The gripper of our palletizer hangs from the wrist by a small bridge standing on a flat deck. I'd like you to do the upright frame at each end of that bridge.

Measure from the deck's top and the bridge's middle. A top plate 354 wide and 10 thick butts against the frame's inner face, with its underside at 125. Side plates butt against it too, 172 to 177 out and up to 125 high. Under the deck, beams run at 172 to 182 out. Two air cylinders pass lengthwise through the frame within 77 of the middle, and their fittings reach 116 high. The forearm sweeps over everything at 166.

Gripper and bag pull down with 1,470 N over both frames, and a hard slew adds 780 N sideways. 240 a year.

The cylinders need an open middle, so the frame is an arch: one S235 plate, 12 thick, laser cut and welded to deck, top plate and sides.

The legs are 25 wide. At the deck they span 167 to 192 from the middle, right over the beams below, and they lean in by 12 towards the top. All the way up they still back the side plates.

The crossbar starts at 125, level with the top plate's underside and 9 above the cylinder fittings, and is 25 deep. The arch therefore ends at 150, 16 under the forearm. If half the load came in at the middle of the crossbar, 735 × 310 / 4 = 57,000 N mm over 1,250 mm³ gives 46 MPa. Half the slewing force bends the legs by about 10 MPa. The upper corners are rounded to 24.

CAD program (build123d, mm):

```python
"""Bridge arch, drawn lying flat: x runs across from the bridge's middle, y up from the deck's top, z outward from the frame's inner face."""

from build123d import *

BRIDGE_H = 150
ARCH_T = 12
ARCH_FOOT = 384
ARCH_TOP = 360
ARCH_W = 25
ARCH_R = 24


def outline_through(*corners):
    """A sketch through corners (x, y) or (x, y, radius), counter-clockwise."""
    with BuildSketch() as shape:
        Polygon(*[corner[:2] for corner in corners], align=None)
        for corner in corners:
            if len(corner) == 3:
                fillet(shape.vertices().sort_by_distance((*corner[:2], 0))[0], corner[2])
    return shape.sketch


foot, top, under = ARCH_FOOT / 2, ARCH_TOP / 2, BRIDGE_H - ARCH_W
with BuildPart() as arch:
    extrude(outline_through((foot, 0), (top, BRIDGE_H, ARCH_R), (-top, BRIDGE_H, ARCH_R), (-foot, 0),
                            (ARCH_W - foot, 0), (ARCH_W - top, under, 8), (top - ARCH_W, under, 8), (foot - ARCH_W, 0)), ARCH_T)

result = arch.part
```
